This foot of a robot arm carries the first joint. Take the centre of the pedestal's face as datum: four M8 bolts lie on a 190 mm circle at 45°, and two 8 mm dowels on the same circle at 0° and 180°. At 130 mm height the joint's skirt bears down, 146 mm in bore (144.8 mm beyond 8.5 mm), 168 mm outside and 13.5 mm deep, with 16 M4 screws, their threads precoated with sealant, that cross 82 mm radius 7.3 mm up, leaning 20° down, the first 11.25° from a 4 mm clocking pin at 77.5 mm radius, 90°. An M25 × 1.5 supply connector faces out at 90°, 26 mm up, and its spanner needs 38 mm. A 173 mm cover, 2 mm thick, closes the underside with six M3 button-head screws on a 164 mm circle and a foam gasket; nothing may stand below the foot. A harness needs a 70 mm way down. The tilting load is 460 N m. Coolant must stay out. 1,000 a year.

The base has to pass 460 N m from a 168 mm neck to a 190 mm bolt circle, and stay hollow for the harness. I cast it in A356 in a permanent mould. The hollow widens to 202 mm behind a 146 mm opening, so a sand core forms it. Walls are 6 mm. The neck then sees only 460,000 / (π × 81² × 6) = 3.7 MPa, so casting sets the wall, not load.

The outside flares from 168 to 214 mm, to surround the bolts. Four pockets with 1° of draft run straight down past the neck, so a key reaches each bolt from above. Spot faces of 17 mm seat the washers.

The spigot is turned to 145.9 mm, with an O-ring groove on a slimmer nose that passes the screw holes untouched. A 40 mm spot face seats the connector and leaves 7.5 mm of thread. The cover's recess is 4 mm deep, which hides plate and screw heads.

CAD program (CadQuery, mm):

```python
"""Base."""

import math
import cadquery as cq

BASE_H = 130
SPIGOT_L, PILOT_L, NOSE_STEP = 13, 7, 0.6  # the screws cross the pilot; the O-ring lies inside them, on a slimmer nose, and passes their holes untouched
SKIRT_WALL = 11
SPIGOT_WALL = 6
SHOULDER_T = (5, 8)  # the plate behind a spigot, at its bore and at the outer wall, where the base adds 2
EASY_FIT = 0.1
LEAD = 0.5  # lead-in chamfer
RADIAL_AT, RADIAL_LEAN = 7.3, 20
RADIAL_M = 4
DOWEL_D, DOWEL_L, DOWEL_IN = 4, 8, 6.5  # clocking pin and its place inside the outer radius
GROOVE_W = 2
GROOVE_DEPTH = 1.15
GROOVE_AT = 9.4
SEAT_DEPTH = 2
GASKET_GAP = 2
FOOT_R, FLARE_Z, FLARE_R = 107, (41, 87), 60
BASE_WALL, SOLE_T, SOLE_R, CAST_FILLET = 6, 12, 73, 2
POCKET_AT, POCKET_Z, POCKET_R, POCKET_DRAFT = 58.5, 37, 9, 1
BOLT_PCD, BOLT_HOLE_D, LOCATING_D = 190, 9, 8  # four M8 bolts, two dowels
BOLT_SEAT = (17, 1)  # spot face for an ISO 7089 M8 washer
COVER_R = 87
COVER_DEPTH = 4
COVER_PCD = 164
COVER_SEAL_R = 78.5
COVER_M, COVER_TAP = 3, 5
INLET_Z = 26
INLET_M = 25
INLET_FACE = 104.5
INLET_PAD = 97
INLET_SPOT = 40
PITCH = {3: 0.5}

R = 84  # barrel and port
RADIAL_N = 16
SKIRT_R = R - SKIRT_WALL
BORE_R = SKIRT_R - SPIGOT_WALL


def outline(corners):
    """Corners (r, z), (r, z, chamfer) or (r, z, 0, radius) of a closed section, as points ((r, z), middle of the arc that leads there)."""
    points = []
    for k, (r, z, *edge) in enumerate(corners):
        here = cq.Vector(r, z)
        back, on = ((cq.Vector(*corners[i % len(corners)][:2]) - here).normalized() for i in (k - 1, k + 1))
        if len(edge) == 2:
            half = back.getAngle(on) / 2
            reach = edge[1] / math.tan(half)
            middle = here + (back + on).normalized() * (edge[1] * (1 / math.sin(half) - 1))
            points += [(here + back * reach, None), (here + on * reach, (middle.x, middle.y))]
        elif edge:
            points += [(here + way * edge[0], None) for way in (back, on)]
        else:
            points.append((here, None))
    return [((p.x, p.y), middle) for p, middle in points]


def turned(corners):
    """A round piece from its half section in the plane XZ."""
    (start, _), *rest = outline(corners)
    profile = cq.Workplane("XZ").moveTo(*start)
    for end, middle in rest:
        profile = profile.threePointArc(middle, end) if middle else profile.lineTo(*end)
    return profile.close().revolve(360, (0, 0, 0), (0, 1, 0))


def ring_of(piece, n, start=0):
    """n copies of a piece around the z axis."""
    return cq.Compound.makeCompound(
        [piece.val().moved(cq.Location((0, 0, 0), (0, 0, 1), start + 360 * k / n)) for k in range(n)]
    )


def grooved(r, z, depth=GROOVE_DEPTH):
    """The four corners of an O-ring groove in a cylinder, from z upward."""
    return [(r, z), (r - depth, z), (r - depth, z + GROOVE_W), (r, z + GROOVE_W)]


def spigot_corners(z=0):
    """From the shoulder at z over the spigot to the mouth of its bore."""
    r = SKIRT_R - EASY_FIT / 2
    nose = r - NOSE_STEP
    return [(r, z), (r, z + PILOT_L), (nose, z + PILOT_L), *grooved(nose, z + GROOVE_AT), (nose, z + SPIGOT_L, LEAD), (BORE_R, z + SPIGOT_L)]


def base_corners():
    seal = COVER_DEPTH + GASKET_GAP
    return [(0, seal), (COVER_SEAL_R, seal), (COVER_SEAL_R, COVER_DEPTH), (COVER_R, COVER_DEPTH), (COVER_R, 0, LEAD), (FOOT_R, 0, 1),
            (FOOT_R, FLARE_Z[0], 0, FLARE_R), (R, FLARE_Z[1], 0, FLARE_R), (R, BASE_H),
            *spigot_corners(BASE_H), (0, BASE_H + SPIGOT_L)]


def quadrant(at, r, z):
    """A square corner with the radius r, whose sides lie at x = y = at, as a sketch at the height z."""
    side = FOOT_R - at + 2 * r
    middle = at + side / 2
    return cq.Sketch().rect(side, side).vertices().fillet(r).moved(cq.Location(cq.Vector(middle, middle, z)))


def bolt_pockets(top):
    lean = (top - POCKET_Z) * math.tan(math.radians(POCKET_DRAFT))
    pocket = (
        cq.Workplane("XY")
        .placeSketch(quadrant(POCKET_AT, POCKET_R, POCKET_Z), quadrant(POCKET_AT - lean, POCKET_R, top))
        .loft(ruled=True)
    )
    return ring_of(pocket, 4)


def is_boss_rim(edge):
    """Where a bolt boss meets the bell; the long edges are the boss's own, up its rounded corner."""
    c = edge.Center()
    return min(abs(c.x), abs(c.y)) > POCKET_AT - BASE_WALL - 0.5 and edge.Length() < 50


def base_room(start, end):
    """The hollow bell, less the bolt bosses and the socket's pad."""
    foot = FOOT_R - BASE_WALL
    room = turned([(0, start), (SOLE_R, start), (SOLE_R, SOLE_T), (foot, SOLE_T, 0, 4),
                   (foot, FLARE_Z[0] - 1.5, 0, FLARE_R - BASE_WALL), (R - BASE_WALL, FLARE_Z[1] - 1.5, 0, FLARE_R + BASE_WALL),
                   (R - BASE_WALL, BASE_H - SHOULDER_T[1] - 2, 0, 3), (BORE_R, BASE_H - SHOULDER_T[0], 0, 3), (BORE_R, end), (0, end)])
    boss = cq.Workplane("XY").placeSketch(quadrant(POCKET_AT - BASE_WALL, POCKET_R + BASE_WALL, 0)).extrude(BASE_H - 20)
    pad = (
        cq.Workplane("XY")
        .box(INLET_M + 12, BASE_WALL * 2, INLET_Z + INLET_M / 2 + 5, centered=(True, False, False))
        .translate((0, INLET_PAD, 0))
    )
    return room.cut(ring_of(boss, 4)).edges().filter(is_boss_rim).fillet(CAST_FILLET).cut(pad)


def circle_of(pcd, n, d, z, depth, start=0):
    """n round holes on a pitch circle, from z upward."""
    return cq.Workplane("XY", origin=(0, 0, z)).polarArray(pcd / 2, start, 360, n).circle(d / 2).extrude(depth)


def radial_screws():
    """Holes on the leaning axes of the coupling's screws, clear of the clocking pin."""
    r, lean = SKIRT_R + 1, math.radians(RADIAL_LEAN)
    z = BASE_H + RADIAL_AT + (r - R + SEAT_DEPTH) * math.tan(lean)
    axis = cq.Plane(origin=(r, 0, z), xDir=(0, 1, 0), normal=(math.cos(lean), 0, math.sin(lean)))
    screw = cq.Workplane(axis).circle(RADIAL_M / 2).extrude(-(SPIGOT_WALL + 2.5))
    return ring_of(screw, RADIAL_N, 180 / RADIAL_N)


def make_base():
    base = turned(base_corners()).cut(bolt_pockets(BASE_H)).cut(base_room(-1, BASE_H + SPIGOT_L + 1))

    # washer seats, mounting bolts and locating dowels
    base = base.cut(circle_of(BOLT_PCD, 4, BOLT_SEAT[0], POCKET_Z - BOLT_SEAT[1], BOLT_SEAT[1], 45))
    base = base.cut(circle_of(BOLT_PCD, 4, BOLT_HOLE_D, 0, POCKET_Z, 45))
    base = base.cut(circle_of(BOLT_PCD, 2, LOCATING_D, 0, 8))

    # cover screws
    base = base.cut(circle_of(COVER_PCD, 6, COVER_M - PITCH[COVER_M], COVER_DEPTH, COVER_TAP + 3 * PITCH[COVER_M]))
    base = base.cut(circle_of(COVER_PCD, 6, COVER_M, COVER_DEPTH, COVER_TAP))

    # supply socket
    inlet = cq.Workplane("XZ", origin=(0, FOOT_R, INLET_Z))
    base = base.cut(inlet.circle(INLET_M / 2).extrude(FOOT_R - INLET_PAD))
    inlet = cq.Workplane("XZ", origin=(0, FOOT_R, INLET_Z))
    base = base.cut(inlet.circle(INLET_SPOT / 2).extrude(FOOT_R - INLET_FACE))

    # radial screws and clocking pin
    pin = cq.Workplane("XY", origin=(0, R - DOWEL_IN, BASE_H)).circle(DOWEL_D / 2).extrude(-(DOWEL_L / 2 + 1))
    return base.cut(radial_screws()).cut(pin)


result = make_base()
```
